Three M8 bolts hold live copper conductors, 36 mm thick, in the middle of a welding gun's steel frame. On each bolt, above and below the copper, a 4.5 mm gap is left to the insulating sheet that lines the frame. Something must fill that gap, carry the bolt's clamping force (allow 6 kN) and pass no current.

The bolt already runs in an insulating bush 12 mm across, which passes through this part too. The narrowest copper face is 24 mm wide, with the bolt in its middle; the part should not overhang it. The voltage is 12 V, in damp and dusty surroundings. With six in each gun, we need 900 a year.

A plain ring does all of this. Phenolic laminate insulates, stands up to clamping and turns cleanly from rod, so 900 a year need no mould.

The thickness is the gap, 4.5 mm: a thinner ring would let the bolt bend the frame's plates inward. The bore is 12.3 mm, which slips over the 12 mm bush. The outside is 22 mm, so the ring stays 1 mm inside the copper's edges on the narrow bar. That leaves 261 mm² to carry the bolt, or 6,000 / 261 = 23 MPa, well within the laminate's strength. Both faces are flat and alike, so it can't be fitted the wrong way round.

CAD program (CadQuery, mm):

```python
"""Insulating spacer."""

import cadquery as cq

GAP = 48
ARM_T = 36
SHEET_T = 1.5
SPACER_D = 22
SPACER_T = (GAP - ARM_T) / 2 - SHEET_T
BUSH_CLEAR = 12.3

bore = BUSH_CLEAR
d = SPACER_D
thickness = SPACER_T

washer = cq.Workplane("XY").circle(d / 2).circle(bore / 2).extrude(thickness)

result = washer
```
